A wheeled therapy table stands on two parallel feet, box tubes 40 mm wide and 60 mm high with 1.5 mm walls, whose inner walls are 692 mm apart. Design the member that joins them at the rear, its centreline at the feet's mid-height and 825 mm behind their front castors. If one front castor catches, it may take a whole 200 N sideways push. The table is wiped with disinfectant, and 100 are built a year.

The caught castor bends the joint with 200 N × 0.825 m = 165 N m. A 40 × 40 mm box tube with 1.5 mm walls has a section modulus of about 2,800 mm³, so the tube's stress is about 60 MPa, low for stainless 304. That steel also stands the disinfectant without paint.

The foot's wall is too weak to take the tube directly. By the yield-line sum for a 40 mm square tube on a 60 mm face, it bears 210 MPa × (1.5 mm)² × 40 mm × 6.2, or about 117 N m, which is 48 N m too little. So a 3 mm stainless plate, 54 mm high and 80 mm long, lies between tube and foot at each end, welded all round to both; for the tube on this plate the same sum gives about 560 N m. The plate's upper and lower edges lie at the foot's corners, where the foot's top and bottom walls take the load.

The tube is sawn square to 686 mm, and with its two plates it fills the 692 mm between the feet. Being 40 mm high on a 54 mm plate, it leaves 7 mm above and below for the weld. The plate is twice as thick as the walls of tube and foot, so the welder holds the arc mostly on the plate. Welding closes both ends, so a 4 mm vent in the underside, at mid-length, lets the hot air out where nobody sees it.

CAD program (CadQuery, mm):

```python
"""Base tube, with a plate welded to each end."""

import cadquery as cq

THIN_WALL, TUBE_R = 1.5, 3
VENT_D = 4  # lets the air out of a tube that is welded shut
FOOT_X = 366
FOOT_W = 40
SQUARE = 40  # the tube's width and height
END_T, END_L, END_H = 3, 80, 54  # end plates; they carry the tube's bending to the corners of the foot, whose wall alone is too weak


def rounded_bar(length, w, h, r):
    return cq.Workplane("XY").box(length, w, h).edges("|X").fillet(r)


half = FOOT_X - FOOT_W / 2
wall = THIN_WALL
length = 2 * (half - END_T)
inside = SQUARE - 2 * wall

tube = rounded_bar(length, SQUARE, SQUARE, TUBE_R).cut(
    rounded_bar(length, inside, inside, TUBE_R - wall)
)
for s in (-1, 1):
    tube = tube.union(
        cq.Workplane("XY").box(END_T, END_L, END_H).translate((s * (half - END_T / 2), 0, 0))
    )

vent = cq.Workplane("XY", origin=(0, 0, -SQUARE / 2)).circle(VENT_D / 2).extrude(wall)

result = tube.cut(vent)
```
